Design the links between the handles and the crosshead of a rivet gun. There are four in a tool, two above and two below, so 80,000 a year. The lower two must also each store a spare nosepiece, which has an M10 × 1 shank 5.5 mm long with a 1 mm relief under its head.

Both ends turn on 7.85 mm pins, 66 mm apart. Put the datum at the front pin, on the handle. The handle's pivot is 21 mm from it, inside an ear of 8 mm radius. At the rear pin the neighbouring link's pin is 29 mm away, and the crosshead's front face is 8 mm ahead of the pin, square to the tool's axis. The link leans up to 25.7° to that axis. A stored nosepiece's shank points inward and has to miss the crosshead.

Each link is pushed end to end with up to 2.1 kN. Outdoor use.

A flat strip in compression is the whole job. Blanking and piercing from C45 sheet suits 80,000 a year; the links are then hardened, tumbled and zinc plated.

Buckling sets the section. At 13.5 × 2.5 mm a link pinned 66 mm apart buckles at about 8.2 kN, nearly four times its load. Pin pressure is 2,100 / (7.85 × 2.5) = 107 MPa. The 8 mm holes leave 2.75 mm of steel round them, more than the sheet's thickness, so they pierce cleanly. The round ends clear the body's ear round the handle's pivot by about 6 mm.

The lower links widen to a 17 mm eye, tapped M10 × 1, with 3.5 mm round the thread. It sits 50.5 mm from the front pin, where the stored shank still misses the crosshead by 1 mm at full lean. The sheet gives that thread only 1.5 turns past the relief, so the nosepiece must be tightened with a wrench.

The part in CadQuery (millimetres):

```python
"""Link. The lower links have a tapped eye that stores a spare nosepiece."""

import cadquery as cq

LINK_L = 66
PIVOT_HOLE = 8
NOSE_THREAD = 10
LINK_W, LINK_T = 13.5, 2.5
EYE_D, EYE_AT, EYE_BLEND = 17, 50.5, 4  # the eye is tapped to store a spare nosepiece
eye = False

link = (
    cq.Workplane("XY")
    .center(LINK_L / 2, 0)
    .slot2D(LINK_L + LINK_W, LINK_W)
    .extrude(LINK_T)
)

if eye:
    link = (
        link.union(cq.Workplane("XY").center(EYE_AT, 0).circle(EYE_D / 2).extrude(LINK_T))
        .edges("|Z")
        .edges(
            cq.selectors.BoxSelector(
                (EYE_AT - LINK_W / 2, -LINK_W, 0), (EYE_AT + LINK_W / 2, LINK_W, LINK_T)
            )
        )
        .fillet(EYE_BLEND)
        .faces(">Z")
        .workplane(origin=(EYE_AT, 0, 0))
        .hole(NOSE_THREAD)
    )

link = (
    link.faces(">Z")
    .workplane(origin=(0, 0, 0))
    .pushPoints([(0, 0), (LINK_L, 0)])
    .hole(PIVOT_HOLE)
)

result = link
```
